Where a 5 mm deck sheet lies between two 45 mm high horizontal rails, the rails have to be tied together from outside at the end of the machine. Their outer faces are flush with the sheet's edge, and each has a slot with a 10 mm mouth that takes M8 nuts, centred 22.5 mm above the sheet's top and 27.5 mm below it. If the upper half of the machine is lifted by that end alone, the tie carries 1.3 kN; 40 are needed a year, for a dry room.

This is a flat tie across a 50 mm slot spacing, so a laser-cut strip of 5052-H32 does the job without bending or machining. It measures 30 × 85 × 4 mm and is anodised like the rails.

Two 9 mm holes take M8 screws into the slot nuts. The weakest section lies across a hole: (30 − 9) × 4 = 84 mm², so 1.3 kN gives 15.5 MPa.

Each hole is 17.5 mm from the end, which leaves metal all round a 14 mm screw head. The plate ends 40 mm above the sheet's top and 45 mm below it, inside the height of both rails. Its corners are rounded to 3 mm because it stands on the outside of the machine.

CAD program (FreeCAD, mm):

```python
"""Joining plate. Ties a sill to the rail under its deck sheet, from outside.
Drawn lying flat: +Y is up on the machine, y = 0 is the sheet's top, and z = 0 lies on the rails' outer faces."""

import FreeCAD as App
import Part
from FreeCAD import Vector

CLEARANCE = {3: 3.4, 4: 4.5, 5: 5.5, 6: 6.6, 8: 9}
CELL = 45
HALF = CELL / 2
SHEET = 5
JOIN_PLATE, JOIN_BOLT_Z = (30, 85, 4), (HALF, -SHEET - HALF)  # at both ends of each deck

width, height, thick = JOIN_PLATE
middle = sum(JOIN_BOLT_Z) / 2
plate = Part.makeBox(width, height, thick, Vector(-width / 2, middle - height / 2, 0))
corners = [e for e in plate.Edges if abs(e.CenterOfMass.z - thick / 2) < 0.001]
plate = plate.makeFillet(3, corners)

for z in JOIN_BOLT_Z:
    plate = plate.cut(Part.makeCylinder(CLEARANCE[8] / 2, thick, Vector(0, z, 0)))

result = plate
Part.show(result)
```
